At the foot of a lift, a vertical 12 mm cam rod comes down past a roller-lever microswitch, which this part holds. From the cam's axis and the top of the steel foot plate, the switch's two M3 screws lie 15.4 mm out and 78.1 up, and 25.7 out and 55.9 up; its 10.3 mm thick case is centred on the plane through the axis, and the foot plate has M4 threads 16 and 30 mm out, 19 mm to one side of that plane. The roller must be pressed 2.6 of its 2.9 mm although welding may put the cam 1.5 mm off, the force is a few newtons, and 250 a year are wanted for dry halls.

What decides this part is adjustment: only 0.3 mm of roller travel is spare, while the cam may stand 1.5 mm off. So the foot has two slots 4.5 mm wide that let the bracket slide 1.5 mm either way, straight toward the cam.

The rest is an angle, laser-cut and folded from 3 mm galvanised sheet, which needs no further coating. The upright's face stands 5.15 mm from the central plane, half the switch's thickness. It is 30 mm wide and 83 high, 4.9 mm above the upper screw.

The M3 threads are cut in the 3 mm sheet, six turns each, so the switch goes on from the front without nuts. The foot runs away from the switch, so its screws stay in reach once the switch is fitted.

CAD program (FreeCAD, mm):

```python
"""Foot limit bracket."""

import math
import FreeCAD as App
import Part
from FreeCAD import Vector

CLEAR = {3: 3.4, 4: 4.5, 5: 5.5, 6: 6.6, 8: 9, 10: 11}  # ISO 273 medium
CASTOR_H = 128
BASE_T = 10
DECK = CASTOR_H + BASE_T
FOOT_T = 6
FOOT_TOP = DECK + FOOT_T
BUFFER = (25, 40)
SWITCH = (27.8, 15.9, 10.3)
SWITCH_HOLES = [(-11.1, 5.15), (11.1, -5.15)]
SWITCH_HINGE = (-11.5, 8.2)
SWITCH_LEVER = (25, 3.6)
SWITCH_ROLLER = 4.8
SWITCH_TILT = 6.9
SWITCH_PRESS = 6.1  # the lever's swing on a cam or striker, 2.6 at the roller
Y = Vector(0, 1, 0)
Z = Vector(0, 0, 1)
ROLLER_AT = Vector(*SWITCH_HINGE, 0) + App.Rotation(Z, SWITCH_TILT - SWITCH_PRESS).multVec(Vector(*SWITCH_LEVER, 0))
SWITCH_REACH = ROLLER_AT.y + SWITCH_ROLLER / 2
CAM_D = 12
CAM_TIP = 3
CAM_RAMP = 30
CAM_OVERRUN = 6
CAM_CONE = (CAM_D - CAM_TIP) / 2 / math.tan(math.radians(CAM_RAMP))
LIMIT_Y, LIMIT_SHEET, LIMIT_BRACKET_X, LIMIT_SETTING = SWITCH[2] / 2, 3, (8, 38), 1.5  # from the cam's axis
FOOT_LIMIT_SCREWS = [(sum(LIMIT_BRACKET_X) / 2 + x, 19) for x in (-7, 7)]
LIMIT_X, LIMIT_INSET = CAM_D / 2 + SWITCH_REACH, round(CAM_CONE + CAM_OVERRUN + ROLLER_AT.x)
LIMIT_SWITCH = App.Placement(
    Vector(LIMIT_X, -SWITCH[2] / 2, FOOT_TOP + BUFFER[1] + LIMIT_INSET),
    App.Rotation(Vector(0, 0, -1), Vector(-1, 0, 0), Y, "ZXY"))  # the cam comes from the hinge's side


def slot(a, b, width):
    """A face from centre a to centre b, which lie along x."""
    r = width / 2
    up, out = Vector(0, r, 0), Vector(r, 0, 0)
    return Part.Face(Part.Wire([
        Part.makeLine(a - up, b - up),
        Part.Arc(b - up, b + out, b + up).toShape(),
        Part.makeLine(b + up, a + up),
        Part.Arc(a + up, a - out, a - up).toShape(),
    ]))


def folded(x, y, z, length, t):
    """The section of a sheet folded at right angles, upright from y and z high, its foot reaching to length."""
    r = t
    cy, cz = y + t + r, t + r  # the bend's axis
    k = math.sqrt(0.5)
    near, far = (r + t) * k, r * k
    p = [Vector(x, *c) for c in (
        (y, z), (y, cz), (cy, 0), (length, 0),
        (length, t), (cy, t), (y + t, cz), (y + t, z))]
    return Part.Face(Part.Wire([
        Part.makeLine(p[0], p[1]),
        Part.Arc(p[1], Vector(x, cy - near, cz - near), p[2]).toShape(),
        Part.makeLine(p[2], p[3]),
        Part.makeLine(p[3], p[4]),
        Part.makeLine(p[4], p[5]),
        Part.Arc(p[5], Vector(x, cy - far, cz - far), p[6]).toShape(),
        Part.makeLine(p[6], p[7]),
        Part.makeLine(p[7], p[0]),
    ]))


def limit_fixings(switch, screws, z):
    """Slots by which the switch is set to the cam, and its two threads; the bracket's face lies at the height z."""
    cuts = []
    for x, y in screws:
        face = slot(Vector(x - LIMIT_SETTING, y, -LIMIT_SHEET), Vector(x + LIMIT_SETTING, y, -LIMIT_SHEET), CLEAR[4])
        cuts.append(face.extrude(Z * (2 * LIMIT_SHEET)))
    for x, y in SWITCH_HOLES:
        p = switch.multVec(Vector(x, y, 0))
        cuts.append(Part.makeCylinder(3 / 2, LIMIT_SHEET, Vector(p.x, LIMIT_Y, p.z - z), Y))
    return cuts


(x0, x1), t, high = LIMIT_BRACKET_X, LIMIT_SHEET, LIMIT_SWITCH.Base.z + 16 - FOOT_TOP
bracket = folded(x0, LIMIT_Y, high, FOOT_LIMIT_SCREWS[0][1] + 7, t).extrude(Vector(x1 - x0, 0, 0))
bracket = bracket.cut(limit_fixings(LIMIT_SWITCH, FOOT_LIMIT_SCREWS, FOOT_TOP))

result = bracket
Part.show(result)
```
